- Body of a robot's last joint: it holds the flange drive and hangs on the wrist drive.
- Datum: z is the flange axis, y the wrist axis; they cross at 0.
- Flange reducer: seats at z = 55, spigot 90 x 27, eight M4 on a 102 circle.
- Motor stator: 70 diameter, z = 0 to 18, on an insulating ring that starts at z = −8.
- Bearing 20 x 32 x 7: from z = −15 to −8.
- Brake and encoder: 56 diameter, against z = −20, three M3 on a 48 circle.
- A rear cap closes the back at z = −40, four M4 on a 104 circle.
- Wrist drive: face at y = 55, 30 mm pilot, four M6 on a 48 circle, 6 mm dowel at z = 22. Leads enter through its 24 mm bore.
- Peak torque: 160 N m at the wrist, 98 at the flange.
- 60 a year.

Almost every interface is round about one axis, so the housing is turned from aluminium bar to 120 mm diameter. Reducer seat, stator bore and bearing seat are then concentric by the way they are made. The bearing bore is 0.02 mm under size for a light press. The 12 mm web around it carries the brake.

A flat milled at y = 55 takes the wrist drive. Pilot and dowel enter together, and their spacing can scatter by 0.05 mm, so the pilot's seat is 30.05 mm.

Four M6 screws clamp with about 36 kN. At a friction of 0.15 and 24 mm radius they hold 130 N m. The dowel takes the other 30 of the 160 N m peak, which is 1.4 kN at 22 mm.

A 13 mm channel along the side brings leads from the wrist bore to the brake and encoder at the rear.

The flat stops at z = −36, short of the rear face. A flat that runs out through that face takes part of the cap's seat with it: the cap's rim is 3 mm wide, from 110 to 116 mm diameter, and at the middle of such a flat none of it rests on metal, so grinding dust and water can reach the brake and encoder. Stopped there, the flat leaves a full round collar 4 mm long, which carries the whole rim and still clears the wrist drive's 66 mm face by 3 mm.

The model, in FreeCAD:

```python
"""Hand housing."""

import FreeCAD as App
import Part
from FreeCAD import Vector

X, Y, Z = Vector(1, 0, 0), Vector(0, 1, 0), Vector(0, 0, 1)


def pos(x, y, z=0):
    return App.Placement(Vector(x, y, z), App.Rotation())


def ring(pcd, count, z=0, start=0):
    return [App.Placement(Vector(), App.Rotation(Z, start + k * 360 / count)) * pos(pcd / 2, 0, z) for k in range(count)]


def on(frame, places):
    return [frame * p for p in places]


def flipped(places):
    return [p * App.Placement(Vector(), App.Rotation(X, 180)) for p in places]


PITCH = {3: 0.5, 4: 0.7, 5: 0.8, 6: 1, 8: 1.25, 10: 1.5, 12: 1.75, 16: 2, 20: 2.5, 22: 1.5, 32: 1.5}
J6 = dict(od=115, pcd=102, n=8, screw=4, flange=7, spigot=90, depth=27, neck=88, out=23, face=76, opcd=62, on=8, oscrew=4, bore=29, input=38)
PILOT = 4
RING_PRESS = 0.02
DOWEL = {"deck": (12, 32), "case": (12, 24), "wrist": (8, 20), "hand": (6, 16)}  # diameter and length, half of it in each piece
J5_FACE = 66
J5_BORE = 24
J5_OPCD = 48
HAND_PILOT = 30
HAND_DOWEL = pos(0, 22)
HAND_PILOT_SEAT = HAND_PILOT + 0.05  # pilot and dowel go in together
HAND_D = 120
HAND_FLAT = 55
HAND_REAR = -40
J6_SEAT = 55
STATOR_D = 70
J6_BEARING = (20, 32, 7)
J6_BEARING_Z = -15
BRAKE_Z = -20
BRAKE_H = 20
ENCODER_H = 8
HAND_CHANNEL = Vector(0, 44, HAND_REAR)
HAND_CAP_SCREWS = flipped(ring(104, 4, HAND_REAR - 6, 45))
BRAKE_SCREWS = flipped(ring(48, 3, BRAKE_Z - BRAKE_H - ENCODER_H))


def drill(d, depth, places, under=0):
    """Holes that start so far under their places."""
    hole = Part.makeCylinder(d / 2, depth, Vector(0, 0, -under - depth))
    return [hole.transformed(p.toMatrix()) for p in places]


def tap(m, depth, places, under=0):
    """Blind threads, with three pitches of core hole below them."""
    return drill(m, depth, places, under) + drill(round(m - PITCH[m], 1), 3 * PITCH[m], places, under + depth)


def dowel_holes(kind, places):
    """Reamed holes, deeper than their dowels by room for the drill's point."""
    d, length = DOWEL[kind]
    return drill(d, (length + d) / 2, places)


def spun(outline):
    """A body of revolution about z from its (radius, z) corners."""
    points = [Vector(r, 0, z) for r, z in outline]
    return Part.Face(Part.makePolygon(points + points[:1])).revolve(Vector(), Z, 360)


def case_screws(unit):
    return ring(unit["pcd"], unit["n"], unit["flange"], 180 / unit["n"])


HAND_SIDE = App.Placement(Vector(0, HAND_FLAT, 0), App.Rotation(-X, Z, Y))


def hand_profile():
    radius, seat, bore = HAND_D / 2, J6_BEARING_Z + J6_BEARING[2], (J6_BEARING[1] - RING_PRESS) / 2
    return [(33, HAND_REAR), (radius - 1, HAND_REAR), (radius, HAND_REAR + 1), (radius, J6_SEAT - 1), (radius - 1, J6_SEAT), (J6["spigot"] / 2 + 0.5, J6_SEAT), (J6["spigot"] / 2, J6_SEAT - 0.5),
            (J6["spigot"] / 2, J6_SEAT - J6["depth"] - 1), (STATOR_D / 2 + 0.53, J6_SEAT - J6["depth"] - 1), (STATOR_D / 2 + 0.03, J6_SEAT - J6["depth"] - 1.5), (STATOR_D / 2 + 0.03, seat),
            (bore + 0.5, seat), (bore, seat - 0.5), (bore, J6_BEARING_Z), (bore - 2, J6_BEARING_Z), (bore - 2, BRAKE_Z), (33, BRAKE_Z)]


housing = spun(hand_profile())
housing = housing.cut(Part.makeBox(80, HAND_D - HAND_FLAT, J5_FACE + 6, Vector(-40, HAND_FLAT, -J5_FACE / 2 - 3)))  # the collar behind it carries the cap's rim
housing = housing.cut(drill(J5_BORE, HAND_FLAT - 24, [HAND_SIDE]))
housing = housing.cut(drill(HAND_PILOT_SEAT, PILOT, [HAND_SIDE]))
housing = housing.cut(dowel_holes("hand", [HAND_SIDE * HAND_DOWEL]))
housing = housing.cut(Part.makeCylinder(13 / 2, -HAND_REAR, HAND_CHANNEL))
housing = housing.cut(tap(6, 15, on(HAND_SIDE, ring(J5_OPCD, 4, 0, 45))))
housing = housing.cut(tap(J6["screw"], 10, on(pos(0, 0, J6_SEAT), case_screws(J6)), J6["flange"]))
housing = housing.cut(drill(3, 12, BRAKE_SCREWS, BRAKE_H + ENCODER_H))
housing = housing.cut(tap(4, 10, HAND_CAP_SCREWS, 6))

result = housing.removeSplitter()
Part.show(result)
```
